Job: the 19-inch front of a drawer that holds 208 V heater controls. Small instrument plates are screwed over it, and a sheet-metal chassis hangs behind. Sizes are from the panel's centre.

- EIA-310, 6 units: 482.6 mm wide, 266.7 mm nominal height, M6 fixings at (±232.55, ±95.25).
- Six bays of 68.5 mm side by side, centred. Their plates are 262 mm high and have M3 screws at each bay's middle, ±115 mm up and down. Over the two left bays an upper and a lower plate share this height, parted 19 mm above the centre, and each has only its own row of screws.
- The same screws end in the chassis' lips, which lie behind the panel from 107.4 to 127.4 mm above and below the centre.
- Instruments reach back through the panel anywhere between the lips.
- Two bow handles, M5 at 88 mm, upright at x = ±215, their middles 78 mm below the centre.
- The drawer weighs 5 kg, centred 130 mm behind.

40 a year.

Instruments may sit anywhere, so the panel becomes a frame round one window. The window is 401 x 214 mm. Its upper and lower edges end level with the chassis' lips, and at the sides the outer plates still overlap it by more than 4 mm. Separate cut-outs for each instrument would tie the panel to one set of plates.

It is 265.9 mm high, 0.8 mm under the nominal height, so neighbours don't jam. Twelve 3.4 mm holes let the M3 screws clamp plate, front and lip together. Fixing holes are 7 mm, and four 5.5 mm holes take the handles.

The drawer's weight tips with 49 N x 130 mm; over 190.5 mm of hole spacing this is 33 N. Aluminium 5052 of 3 mm carries that and keeps the drawer light. It is laser cut, has its edges broken, and is powder coated. Coated all over, it would have no sure path to earth, and a loose 208 V wire could make it live. So the coating is masked off the back where the chassis' bare lips bear, in two strips that start at the window's upper and lower edges, 22 mm high and 414 mm long. That is 2 mm more than the lips at each end, so they don't ride on the coating. The twelve M3 screws press metal on metal there.

The chassis in turn needs a path to earth. Its designer is asked for an M4 earth stud in its back wall, and the wiring's designer for a green-yellow wire of 2.5 mm² from there to the rack's M6 earth stud, as the rack's earth terminals are all taken. Until both are fitted, the front isn't earthed.

The part in CadQuery (millimetres):

```python
"""Heater crate front."""

import cadquery as cq

CLEARANCE = {3: 3.4, 5: 5.5}
UNIT, FRONT_W, FRONT_HOLES, FRONT_T = 44.45, 482.6, 465.1, 3  # EIA-310
ROW_UNITS = 6
ROW_HOLE = ROW_UNITS * UNIT / 2 - 38.1
PULL_X = 215
PULL_PITCH = 88
PULL_Y = -78
BAY = 68.5
CRATE_SCREW_Y = 115

# An EIA-310 panel with its four fixing holes.
front = (
    cq.Workplane("XY")
    .box(FRONT_W, ROW_UNITS * UNIT - 0.8, FRONT_T, centered=(True, True, False))
    .translate((0, 0, -FRONT_T))
    .edges("|Z")
    .fillet(1.5)
    .copyWorkplane(cq.Workplane("XY"))
    .rarray(FRONT_HOLES, 2 * ROW_HOLE, 2, 2)
    .hole(7)
    .copyWorkplane(cq.Workplane("XY", origin=(0, PULL_Y, 0)))
    .rarray(2 * PULL_X, PULL_PITCH, 2, 2)
    .hole(CLEARANCE[5])
)

window = (
    cq.Workplane("XY")
    .box(2 * (3 * BAY - 5), 2 * (CRATE_SCREW_Y - 8), 4 * FRONT_T)
    .edges("|Z")
    .fillet(3)
)

# Powder coated, but the back stays bare under the chassis' lips: 414 x 22, above and below the window.
heater_crate_front = (
    front.cut(window)
    .copyWorkplane(cq.Workplane("XY"))
    .rarray(BAY, 2 * CRATE_SCREW_Y, 6, 2)
    .hole(CLEARANCE[3])
)

result = heater_crate_front
```
